The encoder at the back of a servo motor needs a splash-tight cover that also carries the signal connector. Heights are from the rear bracket's back face.

- Bracket: an octagon 129.3 mm across flats. Four M4 threads at 62.5 mm radius, at 67.5° and every 90° on, driven from behind. Two 3.3 mm locating holes, 2.7 mm deep before the drill's point, at 59.8 mm radius, at 180° and 270°. The four corners without threads are notched in to 58.3 mm radius.
- Inside: encoder and screws need 49 mm radius up to 15 mm, and a grommet at 157.5° needs 50.1 mm up to 2.5 mm; wires need 48 mm up to 55 mm, and 40 mm up to 59 mm.
- Connector: points up (90°), with a 38.1 mm square flange and M3 screws on a 29.4 mm square. It reaches 13 mm below its flange and 22.2 mm above the flange's underside, over a 0.8 mm gasket.
- Limits: 85 mm behind the bracket, 110 mm above the axis.
- IP65; about 90 °C inside.
- 30,000 a year.

A moulding gives shell, connector boss and seal groove in one piece. I choose PA6-GF30 for the heat, with 2.7 mm walls and 1° of draft. One slide forms the top of the boss.

The shell is 62.5 mm long, which leaves 59.8 mm inside for the wire loops. Its eight corners are fluted, so a long key reaches the screws beside it. The rim's groove holds a 109 x 2.5 mm O-ring. At 1.85 mm deep it squeezes the cord by 26%, and it lies inside the screw circle, so the screw holes need no seal.

Plastic creeps under a screw, so each boss has a 6 mm hole for a steel sleeve that carries the clamp. The 40 mm square boss tops out at 70.5 mm, which puts the connector's end at 93.5 mm. Four 4 mm holes there take threaded inserts. Two pegs, 2.4 mm long, set the cap's angle; their holes must be deeper than that for the rim to seat. At 2.7 mm deep they leave 0.3 mm under the pegs, where pegs of 3 mm would strike the bottom and hold the rim about 0.2 mm off the bracket.

CAD program (CadQuery, mm):

```python
"""Red cap."""

from math import cos, radians, sin, tan
import cadquery as cq

BODY_CORNER_R = 3
PEG_R, PEG_D, PEG_H, PEG_ANGLES = 59.8, 3, 2.4, (180, 270)  # the pegs end 0.3 short of the bottom of the bracket's holes
CAP_L, CAP_AF, CAP_WALL, CAP_DRAFT, RIM_AF, RIM_T = 62.5, 107, 2.7, 1, 129.3, 4.5
FLUTE_R, FLUTE_AT = 9.5, 61.6
CAP_SCREW_R, CAP_SCREW_ANGLE, CAP_BOSS_D, CAP_BOSS_H, LUG_H = 62.5, 67.5, 11, 8.2, 8
SIGNAL_BOSS, SIGNAL_AT, SIGNAL_TOP, SIGNAL_NECK, SIGNAL_POCKET = 40, 24.3, 70.5, 62.5, 31
INSERT_D, INSERT_L = 4, 5.7
CAP_RING_D = 109
CAP_GROOVE = (1.85, 3.4)
LIMITER_D = 6
SIGNAL_SHELL = (38.1, 29.4, 31.75, 28.6)
CLEAR = {3: 3.4, 4: 4.5, 5: 5.5}


def polar(r, angle):
    return r * cos(radians(angle)), r * sin(radians(angle))


def ring_of(r, start, count=4):
    return [polar(r, start + 360 * k / count) for k in range(count)]


def square_of(pitch):
    return [(x * pitch / 2, y * pitch / 2) for x, y in ((1, 1), (-1, 1), (-1, -1), (1, -1))]


def slope(length, degrees):
    return abs(length) * tan(radians(degrees))


def outline(corners):
    """A sketch through corners (u, v)."""
    return cq.Sketch().face(cq.Wire.makePolygon([cq.Vector(*c) for c in corners], close=True))


def octagon(across, corner=BODY_CORNER_R):
    return outline(ring_of(across / 2 / cos(radians(22.5)), 22.5, 8)).vertices().fillet(corner).reset()


CAP_SCREWS = ring_of(CAP_SCREW_R, CAP_SCREW_ANGLE)
PEGS = [polar(PEG_R, a) for a in PEG_ANGLES]


def cap_outline(z, inset=0):
    """The cap's fluted octagon at height z; inset gives the inside of its wall."""
    grow = slope(CAP_L - z, CAP_DRAFT) - inset
    return (
        outline(ring_of((CAP_AF / 2 + grow) / cos(radians(22.5)), 22.5, 8))
        .parray(FLUTE_AT, 22.5, 360, 8)
        .circle(FLUTE_R - grow, mode="s")
        .reset()
        .clean()
        .vertices()
        .fillet(1.2 + slope(CAP_L - z, CAP_DRAFT))
        .reset()
        .moved(cq.Location(cq.Vector(0, 0, z)))
    )


def cap_room():
    """What the main core forms in the cap."""
    # the wall follows the neck where it fills the two top flutes
    wall = outline([(-29, 43), (29, 43), (20.6, 51.5), (-20.6, 51.5)]).circle(CAP_RING_D / 2 - 1.5, mode="i")
    # under the signal boss it reaches to the O-ring's groove
    reach = cq.Sketch().circle(CAP_RING_D / 2 - 1.3).push([(0, 50)]).rect(50, 12, mode="i").reset()
    return (
        cq.Workplane("XY")
        .placeSketch(cap_outline(0, CAP_WALL), cap_outline(CAP_L - CAP_WALL, CAP_WALL))
        .loft(ruled=True)
        .faces(">Z")
        .edges()
        .fillet(1)
        .union(
            cq.Workplane("XY")
            .placeSketch(wall)
            .extrude(SIGNAL_AT + SIGNAL_BOSS / 2 - CAP_WALL, taper=CAP_DRAFT)
        )
        .union(cq.Workplane("XY").placeSketch(reach).extrude(LUG_H - CAP_WALL, taper=CAP_DRAFT))
    )


def signal_pocket():
    """What the side core forms in the signal boss: the way for the leads, and four insert holes."""
    corners, depth = square_of(SIGNAL_SHELL[1]), 22

    def mouth(inset):
        return (
            cq.Sketch()
            .rect(SIGNAL_POCKET - 2 * inset, SIGNAL_POCKET + 2 - 2 * inset)
            .push(corners)
            .circle(4.6 + inset, mode="s")
            .reset()
            .clean()
            .vertices()
            .fillet(1 - inset)
            .reset()
        )

    top = cq.Workplane("XZ", origin=(0, SIGNAL_TOP, SIGNAL_AT))
    way = top.placeSketch(
        mouth(0), mouth(slope(depth, 0.7)).moved(cq.Location(cq.Vector(0, 0, depth)))
    ).loft(ruled=True, combine=False)
    inserts = top.pushPoints(corners).circle(INSERT_D / 2).extrude(INSERT_L + 0.8, combine=False)
    screws = top.pushPoints(corners).circle((CLEAR[3] + 0.3) / 2).extrude(17.3, taper=0.7, combine=False)
    return way, inserts.union(screws)


half, lugs = SIGNAL_BOSS / 2, ring_of(CAP_SCREW_R, CAP_SCREW_ANGLE + 45)
lug_cores = ring_of(CAP_SCREW_R + 0.5, CAP_SCREW_ANGLE + 45)
cap = (
    cq.Workplane("XY")
    .placeSketch(cap_outline(RIM_T - 1), cap_outline(CAP_L))
    .loft(ruled=True)
    .faces(">Z")
    .edges()
    .fillet(1)
)

# signal boss on a neck that fills the two top flutes, hollowed at 67.5° for the screw's key and at 112.5° to match
cap = cap.union(
    cq.Workplane(cq.Plane((0, SIGNAL_TOP - 21, SIGNAL_AT), (1, 0, 0), (0, 1, 0)))
    .placeSketch(cq.Sketch().rect(SIGNAL_BOSS + 0.4, SIGNAL_BOSS + 0.4).vertices().fillet(3.2).reset())
    .extrude(21, taper=0.6)
)
neck = [(-27, 44), (27, 44), (27.2, 49), (half + 0.7, 53.6), (half + 0.7, SIGNAL_NECK - 3), (-half - 0.7, SIGNAL_NECK - 3), (-half - 0.7, 53.6), (-27.2, 49)]
cap = cap.union(
    cq.Workplane("XY", origin=(0, 0, RIM_T - 1))
    .polyline(neck)
    .close()
    .extrude(SIGNAL_AT + half - RIM_T + 1.4, taper=0.6)
)
for place, foot in ((CAP_SCREWS[0], CAP_BOSS_H), (lugs[0], LUG_H)):
    cap = cap.cut(
        cq.Workplane("XY", origin=(0, 0, foot))
        .pushPoints([place])
        .circle((CAP_BOSS_D + 0.6) / 2)
        .extrude(CAP_L - foot, taper=-0.7)
    )

# rim with four screw bosses and four cored lugs
rim = (
    cq.Workplane("XY")
    .placeSketch(octagon(RIM_AF + 1))
    .extrude(RIM_T)
    .union(cq.Workplane("XY").pushPoints(CAP_SCREWS).circle((CAP_BOSS_D + 0.4) / 2).extrude(CAP_BOSS_H, taper=1.5))
    .union(cq.Workplane("XY").pushPoints(lug_cores).circle(15 / 2).extrude(LUG_H, taper=1.5))
    .union(cq.Workplane("XY").polarArray(57, 22.5, 360, 8).rect(12, 7).extrude(LUG_H - 0.5, taper=1.5))
    .intersect(cq.Workplane("XY").placeSketch(octagon(RIM_AF)).extrude(CAP_BOSS_H, taper=1.5))
)
cap = cap.union(rim)

# two gussets on each free flat
gusset = cq.Solid.makeLoft(
    [
        cq.Wire.makePolygon(
            [
                cq.Vector(CAP_AF / 2, across, RIM_T - 1),
                cq.Vector(CAP_AF / 2 + reach + 1, across, RIM_T - 1),
                cq.Vector(CAP_AF / 2, across, RIM_T + reach),
            ],
            close=True,
        )
        for across, reach in ((-0.9, 0.5), (-0.6, 6.5), (0.6, 6.5), (0.9, 0.5))
    ],
    True,
)
for angle in (0, 45, 135, 180, 225, 270, 315):
    for side in (-9, 9):
        placed = gusset.translate(cq.Vector(0, side, 0)).rotate(cq.Vector(0, 0, 0), cq.Vector(0, 0, 1), angle)
        cap = cap.union(cq.Workplane(obj=placed))

for x, y in PEGS:
    peg_r = (PEG_D + 0.1) / 2
    peg = cq.Solid.makeCone(peg_r, peg_r - slope(PEG_H, 2), PEG_H, cq.Vector(x, y, 0), cq.Vector(0, 0, -1))
    cap = cap.union(cq.Workplane(obj=peg))

cap = cap.cut(cap_room())
for core in signal_pocket():
    cap = cap.cut(core)
cap = cap.cut(cq.Workplane("XY").pushPoints(CAP_SCREWS).circle(LIMITER_D / 2).extrude(CAP_BOSS_H))

(depth, width), inner = CAP_GROOVE, CAP_RING_D / 2 - 0.1  # groove for the O-ring
groove = (
    outline([(inner, 0), (inner + width + 0.1, 0), (inner + width, depth), (inner + 0.1, depth)])
    .vertices(">Y")
    .fillet(0.3)
    .reset()
)
cap = cap.cut(cq.Workplane("XZ").placeSketch(groove).revolve(360, (0, 0, 0), (0, 1, 0)))


def foot_core(inset):
    """The core in the foot of the signal boss, drawn in by inset."""
    return (
        cq.Sketch()
        .push([(0, 58.5)])
        .rect(35 - 2 * inset, 8 - 2 * inset)
        .reset()
        .circle(inner + width + 1.2 + inset, mode="s")
        .vertices()
        .fillet(0.8 - inset)
        .reset()
    )


# lugs and the foot of the signal boss are cored from the rim's face, outside the O-ring
core_h = LUG_H - CAP_WALL - 0.3
cap = cap.cut(
    cq.Workplane("XY")
    .placeSketch(foot_core(0), foot_core(slope(core_h, 1.5)).moved(cq.Location(cq.Vector(0, 0, core_h))))
    .loft(ruled=True)
)
cap = cap.cut(cq.Workplane("XY").pushPoints(lug_cores).circle(3.4).extrude(core_h, taper=1.5))

result = cap
```
